- Supports the rubber buffer that ends a lift's downward travel, above a sheet-metal hood.
- Datum: top of the base plate, at an M6 threaded hole 12 mm deep.
- The underside of the hood's 1.5 mm top is at 153.5 mm, with a 9 mm hole on the axis.
- The buffer sits on the hood; its M6 stud reaches 8.5 mm below the sheet.
- Worst load: 650 N down, if the drive pushes the lift onto the buffer.
- A pulley face lies 32 mm to one side, a column 34 mm behind.
- 60 pieces a year, indoors.

A slender strut is enough, because the load is pure compression. I start from 13 mm hexagon bar in 6061-T6, so that a spanner can tighten it without milled flats, and turn the ends.

The body is 153.5 mm long and meets the hood's underside, so the buffer clamps the sheet onto solid metal. A 10 mm M6 stud with a thread relief lets the shoulder sit flat on the base plate. The top has an M6 thread 12 mm deep, more than the 8.5 mm that the buffer's stud needs.

The load enters through the ring between the sheet's 9 mm hole and the chamfered end, 61 mm²: 650 N gives 11 MPa. As a strut fixed only at its foot it would buckle at about 12 kN, so the size is ample.

CAD program (CadQuery, mm):

```python
"""Buffer post."""

from math import cos, pi
import cadquery as cq

PITCH = {3: 0.5, 4: 0.7, 5: 0.8, 6: 1, 8: 1.25, 10: 1.5}
TAP_DRILL = {3: 2.5, 4: 3.3, 5: 4.2, 6: 5, 8: 6.8, 10: 8.5}
RUN_OUT = {3: 1, 4: 1.5, 5: 1.5, 6: 2, 8: 2.5, 10: 3}  # drilled beyond a blind thread
DECK_TOP = 90
HEX_EDGE = 0.8
RELIEF = {6: (4.6, 1.5), 8: (6.2, 1.9)}  # diameter and width behind a thread
PLATE_T = 20
SOLE_TOP = DECK_TOP + PLATE_T
SHEET = 1.5
HOOD_TOP = 265
PROP_HEX, PROP_THREAD, PROP_STUD = 13, 12, 10  # the post that carries the lift's lower buffer
PROP_L = HOOD_TOP - SHEET - SOLE_TOP


def turned(profile):
    """Revolves (diameter, z) corners about Z."""
    return (
        cq.Workplane("XZ")
        .polyline([(d / 2, z) for d, z in profile])
        .close()
        .revolve(360, (0, 0), (0, 1))
    )


def hexagon(flats, z, length):
    return cq.Workplane("XY", origin=(0, 0, z)).polygon(6, flats / cos(pi / 6)).extrude(length)


def hexagon_blank(flats, z, length, edge):
    """The turned outline of a hexagon with its corners chamfered."""
    return [(flats, z), (flats + 4 * edge, z + 1.5 * edge), (flats + 4 * edge, z + length - 1.5 * edge), (flats, z + length)]


def tail(m, length):
    """A threaded end below z = 0, with its relief."""
    d, w = RELIEF[m]
    tip = 0.7 * PITCH[m]
    return [(m - 2 * tip, -length), (m, tip - length), (m, -w), (d, -w), (d, 0)]


post = (
    turned([(0, -PROP_STUD), *tail(6, PROP_STUD), *hexagon_blank(PROP_HEX - 0.4, 0, PROP_L, HEX_EDGE), (0, PROP_L)])
    .intersect(hexagon(PROP_HEX, -PROP_STUD, PROP_STUD + PROP_L))
    .faces(">Z").workplane(origin=(0, 0, PROP_L))
    .hole(6, PROP_THREAD)
    .faces(">Z").workplane(origin=(0, 0, PROP_L))
    .hole(TAP_DRILL[6], PROP_THREAD + RUN_OUT[6])
)

result = post
```
